Where the lead leaves our servo, it needs protection from bending and from a 20 N tug, and the hole should keep dust out.

Distances run along the lead from the case's outer face. The lead has a round 4.0 mm jacket. It leaves through a 5.0 hole in a 1.8 wall, and the case splits through the middle of that hole, so your part is laid in and closed over. Inside, two screw bosses stand 11 apart, centred on the lead. Ledges lie 3.0 below the lead's axis. The circuit board's edge begins 3.35 in from the outer face. Outside there is free space. We build 20,000 servos a year, each with one lead.

The part must grip the jacket, flex and fill a hole, so it is TPE moulded directly over the lead. No clamp or adhesive is needed.

Inside the wall a flange of 10.8 x 6.0, 1.2 thick, takes the tug. It bears on the wall round the 5.0 hole over about 45 mm², so 20 N makes only 0.4 MPa. It fits between the screw bosses and stands on the ledges, which also stops the lead from twisting, and it ends 0.35 short of the board. The bond to the jacket has to be tested.

The neck is 5.2 across in the 5.0 hole, so closing the case squeezes it and shuts out dust. Outside, a sleeve 6.2 across and 8.2 long spreads the bend. It starts 0.4 from the case. Two small dimples are left by the pins in the mould.

The part in CadQuery (millimetres):

```python
"""Strain relief. Along X, with the case's outer face at x = 0."""

import cadquery as cq

LOWER_SEAM = 6.2
UPPER_SEAM = 21.2
INSIDE_R = 0.3
END_WALL = 1.8
MOTOR_L = 17.0
BOARD_T = 1.0
BOARD_TOP = UPPER_SEAM - MOTOR_L
BOARD_Z = BOARD_TOP - BOARD_T
LEAD_D = 4.0
RELIEF_D, RELIEF_L, RELIEF_GAP, DIMPLE_D, DIMPLE_H = 6.2, 8.2, 0.4, 1.0, 0.4
NECK_D = 5.2
FLANGE_W, FLANGE_H, FLANGE_T = 10.8, 2 * (LOWER_SEAM - BOARD_Z), 1.2  # stands on the ledges, between the screw bosses

start, body, bore = -RELIEF_GAP - RELIEF_L, RELIEF_D / 2, LEAD_D / 2

relief = (
    cq.Workplane("XY")
    .polyline([
        (start, bore),
        (END_WALL, bore),
        (END_WALL, NECK_D / 2),
        (-RELIEF_GAP, NECK_D / 2),
        (-RELIEF_GAP, body),
        (start, body),
    ])
    .close()
    .revolve(360, (0, 0, 0), (1, 0, 0))
    .edges(cq.selectors.RadiusNthSelector(-1))
    .fillet(0.3)
)

flange = (
    cq.Workplane("YZ", origin=(END_WALL, 0, 0))
    .rect(FLANGE_W, FLANGE_H)
    .extrude(FLANGE_T)
    .edges("|X")
    .fillet(INSIDE_R)
    .faces(">X")
    .workplane(origin=(0, 0, 0))
    .hole(LEAD_D)
)

# left by the mould's pins
dimples = (
    cq.Workplane("XY")
    .pushPoints([(start + RELIEF_L / 2, 0, s * body) for s in (-1, 1)])
    .cylinder(2 * DIMPLE_H, DIMPLE_D / 2)
)

result = relief.union(flange).cut(dimples)
```
